- Keep debris and air out of a washer tank's pump intake. The part stands on the tank floor against the intake wall and is lifted out daily.
- Datum: the tank floor. The intake's axis is 103 mm up; its bore is 53 or 72 mm, and one part must suit both. With the 53 mm bore, the tank's end wall is 59 mm from the axis.
- Flow: up to 38 m³/h.
- The pumps stop when the water falls to 188 mm.
- Spray nozzles downstream have a 4 mm bore.
- Way out: a hatch of 540 × 300 mm above.
- Corner pieces on the wall will be set to suit the part, and a grip will be welded on its front.
- Alkaline water up to 80 °C.
- 120 a year.

Air is the harder problem: an open strainer draws it down as soon as the water is low. So the part is a closed box with slots only near the floor.

It is a tray of 1.5 mm stainless 304, laser-cut, folded and welded at its corners. It measures 500 × 150 × 90 mm and stands on its side with the open face against the wall. The upper flange is its roof. At 150 mm it covers the larger bore, which reaches 139 mm, and stays under water at the lowest level.

The 79 slots are 2.5 mm wide, less than a nozzle's bore, and 70 mm long. Their 138 cm² pass 38 m³/h at about 0.8 m/s. They run from 10 to 80 mm above the floor, so the lowest water still stands 108 mm over them.

The 500 mm length gives room for the slots and passes the hatch. The box weighs about 2 kg.

The part in CadQuery (millimetres):

```python
"""Suction screen. A basket that stands on its side, open toward the intake; it lifts out through a hatch.

Drawn lying on its slotted front, with the open face at z = 90. In the tank y points up, and the floor is at y = -75.
"""

import cadquery as cq

T = 1.5  # sheet thickness; every fold has an inside radius of one thickness
CORNER_GAP = 0.2  # between the flanges of a tray, before welding
SLOT_W = 2.5
SCREEN_L = 500
SCREEN_H = 150
SCREEN_D = 90
SCREEN_SLOT_L = 70
SCREEN_SLOTS = [(6 * k, -30) for k in range(-39, 40)]


def folded(plane, w, depth, length):
    """Folded sheet: a channel of width w with its web on z = 0, centred along its length."""
    a = w / 2
    return (
        cq.Workplane(plane)
        .workplane(offset=-length / 2)
        .moveTo(-a, depth)
        .lineTo(-a, 2 * T)
        .tangentArcPoint((2 * T - a, 0), relative=False)
        .lineTo(a - 2 * T, 0)
        .tangentArcPoint((a, 2 * T), relative=False)
        .lineTo(a, depth)
        .lineTo(a - T, depth)
        .lineTo(a - T, 2 * T)
        .tangentArcPoint((a - 2 * T, T), relative=False)
        .lineTo(2 * T - a, T)
        .tangentArcPoint((T - a, 2 * T), relative=False)
        .close()
        .extrude(length)
    )


def tray(w, h, depth):
    """A sheet tray on z = 0 with four flanges and relieved, welded corners."""
    a, b = w / 2, h / 2
    body = folded("YZ", h, depth, w - 4 * T).union(folded("XZ", w, depth, h - 4 * T))
    flanges = cq.Workplane("XY", origin=(0, 0, 3 * T))
    for s in (-1, 1):
        body = body.union(
            flanges.center(0, s * (b - T / 2)).box(w, T, depth - 3 * T, centered=(True, True, False))
        )
        body = body.union(
            flanges.center(s * (a - T / 2), 0).box(
                T, h - 2 * (T + CORNER_GAP), depth - 3 * T, centered=(True, True, False)
            )
        )
    return body


slots = cq.Workplane("XY").pushPoints(SCREEN_SLOTS).rect(SLOT_W, SCREEN_SLOT_L).extrude(T)

result = tray(SCREEN_L, SCREEN_H, SCREEN_D).cut(slots)
```
